- Upright spindle that carries a cymbal of 1.5 kg on a tilting joint.
- Datum: its lower end. The first 31 mm is fixed in the joint's nylon neck, and must neither turn nor pull out.
- A nylon seat rests on the rod with its underside 59 mm from the datum. Its bore narrows from 8.8 mm at the bottom to 8.2 mm at the top, and its sleeve ends at 91 mm.
- Above that, a nut with 12 mm of M8 thread tightens on the sleeve's end. There is room inside it for the rod up to 116 mm.
- Loads: 15 N of weight, blows on the cymbal, and about 600 N from the nut.
- Indoors, handled with sweaty hands. 20,000 a year.

A plain 8 mm rod needs one shoulder for the seat. Turning that from thicker bar would waste most of the steel, so the rod is cold headed from C10C, with the shoulder upset and the M8 thread rolled. The root is knurled so that the nylon moulded round it can grip, and the whole is zinc plated.

The shoulder is 12.5 mm across, 1.6 times the wire, which suits two blows. It widens as a cone from 45 to 52 mm and has a flat top at 59 mm. Under the seat's bore that leaves about 51 mm², so 600 N presses with 12 MPa, which nylon bears.

The thread runs from 86 to 108 mm. It starts 5 mm below the sleeve's end, so the nut always tightens on the sleeve before it runs out of thread.

The part in CadQuery (millimetres):

```python
"""Cymbal rod."""

import cadquery as cq

ROD_D = 8
ROD_L = 108
ROD_THREAD = 22
FLARE_D, FLARE_AT, FLARE_L, FLARE_EDGE = 12.5, 59, 14, 0.3  # FLARE_AT is its top, from the rod's root


def rod_outline(thread_d=ROD_D):
    """Radius and height from the knurled root, over the flare that carries the seat, to the threaded tip. Knurl and thread are drawn as plain cylinders."""
    r, thread = ROD_D / 2, ROD_L - ROD_THREAD
    return [(0, 0), (r, 0), (r, FLARE_AT - FLARE_L), (FLARE_D / 2, FLARE_AT - FLARE_L / 2), (FLARE_D / 2, FLARE_AT - FLARE_EDGE),
            (FLARE_D / 2 - FLARE_EDGE, FLARE_AT), (r, FLARE_AT), (r, thread), (thread_d / 2, thread + 1), (thread_d / 2, ROD_L - 1), (r - 1, ROD_L), (0, ROD_L)]


result = (
    cq.Workplane("XZ")
    .polyline(rod_outline())
    .close()
    .revolve(360, (0, 0, 0), (0, 1, 0))
)
```
